The tube that carries a loudspeaker's winding and passes its force to the cone. Depths run rearward from its front end.

- It surrounds a steel pole, 19.4 mm across, with 0.25 mm of clearance.
- Outside, from the front: cone neck to 1.4 mm, an insulating sleeve from 1.6 to 5.6 mm, and the winding from 8.75 to 14.5 mm, all glued on.
- Two fine wires run along the outside, 21° either side of the bottom.
- Peak force 14 N along the axis. The winding may reach 155 °C.
- A dust cap closes the front, and air trapped under it must escape.
- It moves in a strong magnetic field and must not brake itself.
- Every 0.1 g costs loudness.
- 30,000 a year.

At 155 °C a metal tube is safe, and it draws heat out of the winding. I choose 1050 aluminium foil, 0.1 mm thick, pierced flat and wrapped round a mandrel to 20.1 mm outside. The inside is then 19.9 mm, which clears the pole by 0.25 mm.

A closed metal tube would be a shorted turn and brake the movement. The seam therefore stays open by 0.4 mm, at the top, away from the wires. This ends only a fifth of the braking: eddy currents still turn back through the foil outside the field. At 1 m/s, a field of about 1 T over 3 mm of the tube's length induces 63 mV round its 63 mm. Through some 7.4 mΩ of foil that drives 8.5 A, which holds the tube back with about 0.5 N. In a closed tube the current would meet only the 5.9 mΩ of the foil in the field, and the force would be about 0.7 N. So the tube as drawn misses the need not to brake itself. The foil must give way to polyimide film of the same thickness, which carries no current, bears 155 °C and is lighter. It would draw less heat out of the winding, so a trial must show that the winding still keeps within 155 °C.

The tube is 14.6 mm long and ends just behind the winding. Six holes of 2.5 mm, centred 7.1 mm deep, fit between sleeve and winding and let out the air under the cap. They sit at 45°, 90° and 135° either side of the bottom, clear of both wires and seam.

The model, in CadQuery:

```python
"""Former. z runs rearward, with the tube's front end at z = 11.9; -y is the bottom."""

import math

import cadquery as cq

FORMER_R, FORMER_T, FORMER_Z0, FORMER_Z1, SEAM = 10.05, 0.1, 11.9, 26.5, 0.4
VENT_D, VENT_Z, VENT_ANGLES = 2.5, 19, (-135, -90, -45, 45, 90, 135)  # from -y; they let the air out from under the dust cap


def wrap(r, thickness, z0, z1):
    """A strip wrapped into a tube, its seam at +y."""
    x, r_in = SEAM / 2, r - thickness
    y, y_in = math.sqrt(r**2 - x**2), math.sqrt(r_in**2 - x**2)
    return (
        cq.Workplane("XY", origin=(0, 0, z0))
        .moveTo(x, y)
        .threePointArc((0, -r), (-x, y))
        .lineTo(-x, y_in)
        .threePointArc((0, -r_in), (x, y_in))
        .close()
        .extrude(z1 - z0)
    )


former = wrap(FORMER_R, FORMER_T, FORMER_Z0, FORMER_Z1)
vent = cq.Workplane("XZ", origin=(0, 0, VENT_Z)).circle(VENT_D / 2).extrude(FORMER_R + 1)
for angle in VENT_ANGLES:
    former = former.cut(vent.rotate((0, 0, 0), (0, 0, 1), angle))

result = former
```
